Needed at 100,000 a year: the wheel that drives a micro servo's leadscrew at 9/33 of its motor's speed, up to 19,000 rpm and 0.29 N·mm on 3.7 V, without a housing. Its seat on the screw is 0.8 mm across and 1.25 long, with a straight knurl of 0.89 over the crests, and ends at a 1.02 mm shoulder, which is the datum. The mating pinion has 9 teeth of module 0.2, 20° pressure angle and +0.4 profile shift, lies 4.2 mm away, give or take 0.05, and covers 0.05 to 1.75 mm outward from the shoulder; the wheel slides into mesh along the axis, shoulder side first.

The ratio fixes 33 teeth. A shift of -0.4 balances the pinion's and keeps the centres at 4.2 mm; the wheel comes out 6.84 mm across. Its teeth are thinned by 0.06 mm so that the mesh still has backlash when the centres close up.

Load on a tooth is only 0.29 / 3.3 = 0.09 N, so moulded PA6 does, and it runs quietly without oil. The teeth are 1.0 mm wide and sit 0.25 to 1.25 mm from the shoulder, inside the pinion's width at both ends.

A hub 2.2 mm across and 0.25 long sets that distance and meets the web in a 0.15 mm radius. The bore is 0.79 mm, barely tight on the seat, and the knurl's crests bite in to carry the torque. Its mouth is opened to 0.9 mm on the hub side, where the screw enters. The tooth ends on that side are chamfered, because they meet the pinion first.

The model, in build123d:

```python
"""Spur gear. Its outer face lies at z = 0; the hub's end, which seats on the screw's shoulder, is at z = 1.25."""

from math import acos, cos, pi, radians, sin, tan
from build123d import *

EDGE_BREAK = 0.05
CORNER_R = 0.15
MODULE, PRESSURE_ANGLE = 0.2, 20
GEAR_TEETH = 33
SHIFT, DEDENDUM, ROOT_ROUND = 0.4, 1.45, 0.07  # shift and dedendum in modules
BACKLASH = 0.06  # taken off the wheel's teeth; some is left at the closest centres
GEAR_W = 1
TOOTH_LEAD_IN = 0.15  # on the tooth ends that slide into mesh
HUB_D, HUB_L = 2.2, 0.25
THREAD_BLANK = 0.8
SEAT_D, SEAT_L = THREAD_BLANK, GEAR_W + HUB_L
PRESS = 0.01
UP = (Align.CENTER, Align.CENTER, Align.MIN)


def tip_r(teeth, shift):
    return MODULE * (teeth / 2 + 1 + shift)


def tooth_lead_in(teeth, shift, z, way):
    """The ring that a chamfer takes off the tooth ends in the face at z; the teeth lie that way from it."""
    r = tip_r(teeth, shift)
    with BuildPart() as ring:
        with BuildSketch(Plane.XZ):
            Polygon((r - TOOTH_LEAD_IN, z), (r + TOOTH_LEAD_IN, z), (r + TOOTH_LEAD_IN, z + way * 2 * TOOTH_LEAD_IN), align=None)
        revolve(axis=Axis.Z)
    return ring.part


def tooth_outline(teeth, shift, thinning=0):
    """Involute teeth, with one tooth on +x."""
    pitch_r, outside_r = MODULE * teeth / 2, tip_r(teeth, shift)
    base_r, root_r = pitch_r * cos(radians(PRESSURE_ANGLE)), pitch_r - MODULE * (DEDENDUM - shift)
    thickness = MODULE * (pi / 2 + 2 * shift * tan(radians(PRESSURE_ANGLE))) - thinning
    involute = lambda r: tan(acos(min(base_r / r, 1))) - acos(min(base_r / r, 1))
    half = lambda r: thickness / (2 * pitch_r) + involute(pitch_r) - involute(r)
    at = lambda r, a: (r * cos(a), r * sin(a))
    foot_r = root_r + ROOT_ROUND
    radii = [foot_r + (outside_r - foot_r) * k / 4 for k in range(5)]
    with BuildSketch() as outline:
        with BuildLine():
            for k in range(teeth):
                a, step = 2 * pi * k / teeth, 2 * pi / teeth
                rise = Spline([at(r, a - half(r)) for r in radii])
                fall = Spline([at(r, a + half(r)) for r in reversed(radii)])
                ThreePointArc(rise @ 1, at(outside_r, a), fall @ 0)
                ThreePointArc(fall @ 1, at(root_r, a + step / 2), at(foot_r, a + step - half(foot_r)))
        make_face()
    return outline.sketch


with BuildPart() as gear:
    extrude(tooth_outline(GEAR_TEETH, -SHIFT, BACKLASH), amount=GEAR_W, dir=(0, 0, 1))
    Cylinder(HUB_D / 2, SEAT_L, align=UP)
    fillet(gear.edges().filter_by(lambda e: e.is_closed).sort_by(Axis.Z)[0], CORNER_R)
    add(tooth_lead_in(GEAR_TEETH, -SHIFT, GEAR_W, -1), mode=Mode.SUBTRACT)
    with Locations((0, 0, SEAT_L)):
        CounterSinkHole((SEAT_D - PRESS) / 2, SEAT_D / 2 + EDGE_BREAK, counter_sink_angle=90)

result = gear.part
```
